Housing of a charging plug on a robot's hand; 50 a year, splash-proof to IP44. Datum: flange axis at the adapter's face; x toward the plug, depth downward.

- Adapter above: octagon, 70 over flats; M4 at (±27, ±10.5); earth screw at x = −18, reached from inside.
- Plug, facing +x, centre at depth 26: flange 54 x 42 x 6, body 34 x 26 reaching 30 behind the front, screws on 45 x 33.
- Camera, 8 across, directly above the plug, with ears 26 x 9 x 2, screws 18 apart and an O-ring 8 x 1.5.
- Conduit fitting M32 in the +y side; its 7 mm cores bend at no less than 21 mm radius.
- A lid below closes on foam, 2 mm thick, to be squeezed to 1.4; so do roof and plug.
- 500 V terminals inside.
- The plug is pushed with 100 N.

Live terminals call for a flame-retardant plastic, and 50 a year for printing: ABS V0, painted, with 5 mm walls so that water does not seep between the layers.

The box is 148 x 60 mm. Its roof lies on the adapter, but ahead of it, from x = 36, it rises 9 mm. Only so does the camera fit above the plug's flange.

The front is 18 mm thick. Plug and camera screws end blind in it, so no screw hole lets water in. The camera's O-ring enters through a cone, which squeezes it gently.

The conduit's hole is at x = 52, 28 mm behind the plug's body, so the heavy cores from the conduit turn with at least 26 mm radius.

Recesses 1.4 mm deep set the squeeze of the roof and plug gaskets. The roof's gasket runs round the adapter screws and the earth slot together. The push acts 26 mm below the adapter and gives only 2.6 N m, little for four M4 screws.

The part in CadQuery (millimetres):

```python
"""Tool box. Roof, nose, lid and fitting each close on a seal, and no screw hole reaches the room from the open air.
z runs downward, and the adapter's face is at z = 123: depth is z - 123."""

import math
import cadquery as cq

FLANGE = 107
CLEAR = {2: 2.4, 2.5: 2.9, 3: 3.4, 4: 4.5, 5: 5.5, 6: 6.6, 8: 9}
JOIN_PILOT = 2.3
JOIN_DEPTH = 10
ADAPTER = 16
ADAPTER_SCREWS = (54, 21)
TOOL_EARTH = (-18, 0)
EARTH_SLOT = (49, 13)
TOOL_BACK, TOOL_STEP, TOOL_FRONT, TOOL_WIDTH, TOOL_TOP, TOOL_BOTTOM, TOOL_EDGE = -38, 36, 110, 60, 114, 176, 2
TOOL_WALL = 5
TOOL_ROOF = 5
TOOL_NOSE_WALL = 18
LID = 5
LID_BOSS = 11
LID_SKIRT = 1.5
NOSE_PILOT = 16.6
GASKET_ROOM = 1.4
GASKET_WIDTH = 3
GASKET_PLAY = 0.25
ROOF_GASKET = (67.5, 55.5)
CAMERA_GLAND = (10.3, 2.1)
GLAND_LEAD_IN = (11.2, 1.3)  # the cone ahead of the camera's gland: its mouth and length
PLUG_Z = 149
TOOL_FITTING = (52, 149)
CAMERA_Z, CAMERA_D, CAMERA_EARS, CAMERA_SCREWS, CAMERA_SEAT = 121, 8, (26, 9, 2), 18, 3
PLUG_FLANGE = (54, 42, 6)
PLUG_SCREWS = (45, 33)
PLUG_BODY = (34, 26, 30)
LID_SCREWS = [(x, y) for x in (-29, 20, 88) for y in (-21, 21)]
FITTING_M = 32


def corners(a, b):
    return [(i * a / 2, j * b / 2) for i, j in ((1, 1), (-1, 1), (-1, -1), (1, -1))]


def pins(points, d, z0, z1, plane="XY"):
    """Cylinders along the plane's z, between two heights."""
    return cq.Workplane(plane).workplane(offset=z0).pushPoints(points).circle(d / 2).extrude(z1 - z0)


MIDDLE = [(0, 0)]
ADAPTER_END = FLANGE + ADAPTER
ADAPTER_POINTS = corners(*ADAPTER_SCREWS)
PLUG_SIDE = cq.Plane((TOOL_FRONT, 0, PLUG_Z), (0, -1, 0), (1, 0, 0))  # its y points to the top of the tool
CAMERA_SIDE = cq.Plane((TOOL_FRONT, 0, CAMERA_Z), (0, -1, 0), (1, 0, 0))
CAMERA_POINTS = [(CAMERA_SCREWS / 2, 0), (-CAMERA_SCREWS / 2, 0)]
GLAND_X = TOOL_FRONT - CAMERA_SEAT - CAMERA_EARS[2] - GLAND_LEAD_IN[1]  # where the lead-in ends and the gland begins
FITTING_SIDE = cq.Plane((TOOL_FITTING[0], TOOL_WIDTH / 2, TOOL_FITTING[1]), (1, 0, 0), (0, 1, 0))
TOOL_ROOM, LID_LAND = (TOOL_BACK + TOOL_WALL, TOOL_FRONT - TOOL_NOSE_WALL), TOOL_BOTTOM - LID - GASKET_ROOM


def block(xs, ys, zs):
    return cq.Workplane("XY", origin=(xs[0], ys[0], zs[0])).box(*(b - a for a, b in (xs, ys, zs)), centered=False)


def about(width, middle=0):
    return middle - width / 2, middle + width / 2


def roof_outline(grown):
    """An octagon with two sides drawn in, as deep as the gasket's room."""
    x, y = ROOF_GASKET[0] / 2 + grown, ROOF_GASKET[1] / 2 + grown
    low = x * math.tan(math.radians(22.5))
    near = x + low - y
    points = [(x, -low), (x, low), (near, y), (-near, y), (-x, low), (-x, -low), (-near, -y), (near, -y)]
    return (
        cq.Workplane("XY", origin=(0, 0, ADAPTER_END))
        .polyline(points).close()
        .extrude(GASKET_ROOM)
        .edges("|Z").fillet(2 * GASKET_WIDTH + grown)
    )


def roof_band(play=0):
    """It runs round the earth slot and all the adapter's screws."""
    return roof_outline(play).cut(roof_outline(-GASKET_WIDTH - play))


def plug_pocket(size, grown, deep):
    return (
        cq.Workplane(PLUG_SIDE)
        .rect(size[0] + 2 * grown, size[1] + 2 * grown)
        .extrude(-deep)
        .edges("|X").fillet(4 + grown)
    )


box = (
    cq.Workplane("XZ")
    .polyline([(TOOL_BACK, ADAPTER_END), (TOOL_STEP, ADAPTER_END), (TOOL_STEP, TOOL_TOP), (TOOL_FRONT, TOOL_TOP), (TOOL_FRONT, TOOL_BOTTOM), (TOOL_BACK, TOOL_BOTTOM)])
    .close()
    .extrude(TOOL_WIDTH / 2, both=True)
    .edges("|Z and (<X or >X)").fillet(TOOL_EDGE)
)
inside = about(TOOL_WIDTH - 2 * TOOL_WALL)
box = box.cut(block(TOOL_ROOM, inside, (ADAPTER_END + TOOL_ROOF, TOOL_BOTTOM)))
box = box.cut(block((TOOL_STEP + TOOL_ROOF, TOOL_ROOM[1]), inside, (TOOL_TOP + TOOL_WALL, TOOL_BOTTOM)))
for x, y in LID_SCREWS:
    box = box.union(block(about(LID_BOSS, x), about(LID_BOSS, y), (ADAPTER_END + TOOL_ROOF if x < TOOL_STEP else TOOL_TOP + TOOL_WALL, LID_LAND)))

lid_seat = (
    cq.Workplane("XY", origin=(sum(TOOL_ROOM) / 2, 0, LID_LAND))
    .rect(TOOL_ROOM[1] - TOOL_ROOM[0] + 2 * (TOOL_WALL - LID_SKIRT), TOOL_WIDTH - 2 * LID_SKIRT)
    .extrude(TOOL_BOTTOM - LID_LAND)
    .edges("|Z").fillet(TOOL_EDGE)
)
box = (
    box.cut(lid_seat)
    .cut(pins(LID_SCREWS, JOIN_PILOT, LID_LAND, LID_LAND - JOIN_DEPTH - 1))
    .cut(pins(ADAPTER_POINTS, CLEAR[4], ADAPTER_END, ADAPTER_END + TOOL_ROOF))
    .cut(pins(MIDDLE, FITTING_M + 0.5, 0, -TOOL_WALL, FITTING_SIDE))
)

# the earth lug reaches the adapter here
earth_slot = (
    cq.Workplane("XY", origin=(TOOL_EARTH[0] + (EARTH_SLOT[0] - EARTH_SLOT[1]) / 2, 0, ADAPTER_END))
    .slot2D(*EARTH_SLOT)
    .extrude(TOOL_ROOF)
)
box = box.cut(earth_slot).cut(roof_band(GASKET_PLAY))

(gland, long), (wide, cone) = CAMERA_GLAND, GLAND_LEAD_IN
gland_bore = (
    cq.Workplane("XY", origin=(GLAND_X, 0, CAMERA_Z))
    .polyline([(-long, 0), (-long, gland / 2), (0, gland / 2), (cone, wide / 2), (TOOL_NOSE_WALL, wide / 2), (TOOL_NOSE_WALL, 0)])
    .close()
    .revolve(360, (0, 0, 0), (1, 0, 0))
)
camera_seat = (
    cq.Workplane(CAMERA_SIDE)
    .slot2D(CAMERA_EARS[0] + 0.3, CAMERA_EARS[1] + 0.3)
    .extrude(-CAMERA_SEAT - CAMERA_EARS[2])
)
box = (
    box.cut(pins(MIDDLE, CAMERA_D + 0.3, 0, -TOOL_NOSE_WALL - 1, CAMERA_SIDE))
    .cut(gland_bore)
    .cut(pins(CAMERA_POINTS, JOIN_PILOT, 0, -NOSE_PILOT, CAMERA_SIDE))
    .cut(camera_seat)
    .cut(pins(corners(*PLUG_SCREWS), 2.8, 0, -NOSE_PILOT, PLUG_SIDE))
)
for size, grown, deep in ((PLUG_FLANGE, 0, PLUG_FLANGE[2]), (PLUG_BODY, GASKET_WIDTH + GASKET_PLAY, PLUG_FLANGE[2] + GASKET_ROOM), (PLUG_BODY, 0, PLUG_BODY[2])):
    box = box.cut(plug_pocket(size, grown + GASKET_PLAY, deep))

result = box
```
